When the belt arm of our balancing machine is raised, its drive belt hangs slack and can drop off the pulley at the arm's tip. We want a guard that keeps it there; 100 a year.

The pulley is 38 mm across and 30 mm wide. The belt, 25 x 1.5 mm, runs in its middle. The arm stands 6 mm behind the pulley's inner face and stops the belt on that side. With the arm up, the belt leaves the pulley towards the operator, 22° above the horizontal, and hangs down from there.

Measure outward from the pulley's outer face. The fixed 12 mm axle ends at 1.1 mm, and the guard mounts on that end, which is tapped M6. A loose shim, 17 mm across, ends at 1.0 mm and must stay on the axle.

As the arm swings down, a clamping knob passes above the pulley (seen with the arm up), its axis 47 mm from the pulley's. Its 44 mm head begins 5.5 mm out.

The load is only the slack belt, 90 g. Worn belts must be quick to change.

The belt can leave the pulley sideways or by lifting off, so the guard needs a plate beside the pulley and a tab across the belt. With next to no load, 2 mm DC01 sheet will do, cut by laser and folded once.

The plate is 34 mm wide and reaches 30 and 32 mm from the axis, at least 11 mm past the pulley's rim, and so closes the belt's outer side there. It also keeps the shim on the axle. Its outer face stands 3.1 mm out, which leaves 2.4 mm below the knob's head.

The tab's inner face is 28 mm from the axis, 7.5 mm outside the belt on the pulley, so a running belt does not rub. It reaches across 20 of the belt's 25 mm. Set 8° above the horizontal, it spans about 31° to either side and so covers the place where the belt leaves.

A single M6 screw in the axle's end holds it. With that out, the belt comes off sideways.

CAD program (build123d, mm):

```python
"""Belt keeper. Bent guard over the tip pulley, which holds the slack belt on it; it swings past the clamping knob, under its head.
z = 0 is the axle's end, 1.1 outside the pulley's outer face, and z points outward; x points from the axis to the tab, 8 degrees above the horizontal with the arm up."""

import math
from build123d import *

GUIDE_D = 38
KEEPER_T = 2
KEEPER_W = 34
KEEPER_TAB = 24
SHEET, BEND_R = 1.5, 1.5
Z = Vector(0, 0, 1)
UP = (Align.CENTER, Align.CENTER, Align.MIN)
CUT = Mode.SUBTRACT


def outline(corners):
    """Sketch through corners (a, b) or (a, b, radius)."""
    with BuildSketch(mode=Mode.PRIVATE) as sketch:
        points = [c[:2] for c in corners]
        area = sum(p[0] * q[1] - q[0] * p[1] for p, q in zip(points, points[1:] + points[:1]))
        Polygon(*(points if area > 0 else points[::-1]), align=None)
        for a, b, radius in (c for c in corners if len(c) > 2):
            fillet(sketch.vertices().sort_by_distance((a, b, 0))[0], radius)
    return sketch.sketch


def folded(line, t=SHEET, radius=BEND_R):
    """Section of sheet that lies to the left of a line, with its bends."""
    points = [Vector(*p) for p in line]
    ways = [(b - a).normalized() for a, b in zip(points, points[1:])]
    near, far = [], []
    for p, a, b in zip(points, [ways[0], *ways], [*ways, ways[-1]]):
        q, turn = p + Z.cross(a + b) * (t / (1 + a.dot(b))), a.cross(b).Z
        radii = [(radius + t,), (radius,)][::1 if turn > 0 else -1] if abs(turn) > 0.01 else [(), ()]
        near.append((p.X, p.Y, *radii[0]))
        far.append((q.X, q.Y, *radii[1]))
    return near + far[::-1]


def prism(section, axis, start, end, mode=Mode.ADD, draft=0):
    """Extrudes corners or a sketch along x (y, z), y (x, z) or z (x, y)."""
    plane = {"x": Plane.YZ.offset(start), "y": Plane.XZ.offset(-end), "z": Plane.XY.offset(start)}[axis]
    extrude(plane * (outline(section) if isinstance(section, list) else section), end - start, dir=plane.z_dir, taper=draft, mode=mode)


def oblong(a, b, width):
    """Sketch of a slot between two centres."""
    with BuildSketch(mode=Mode.PRIVATE) as sketch:
        with Locations(((a[0] + b[0]) / 2, (a[1] + b[1]) / 2)):
            SlotCenterToCenter(math.dist(a, b), width, rotation=math.degrees(math.atan2(b[1] - a[1], b[0] - a[0])))
    return sketch.sketch


def bosses(places, along, d, length, mode=Mode.ADD):
    with Locations(*[Plane(p, z_dir=along).location for p in places]):
        Cylinder(d / 2, length, align=UP, mode=mode)


def holes(places, along, d, depth):
    bosses(places, along, d, depth, CUT)


reach = GUIDE_D / 2 + 11
with BuildPart() as keeper:
    prism(folded([(reach, -KEEPER_TAB), (reach, KEEPER_T), (0, KEEPER_T)], KEEPER_T, KEEPER_T), "y", -KEEPER_W / 2, KEEPER_W / 2)
    prism(oblong((-reach / 2, 0), (0, 0), KEEPER_W), "z", 0, KEEPER_T)
    holes([(0, 0, 0)], Z, 6.6, KEEPER_T)

result = keeper.part
```
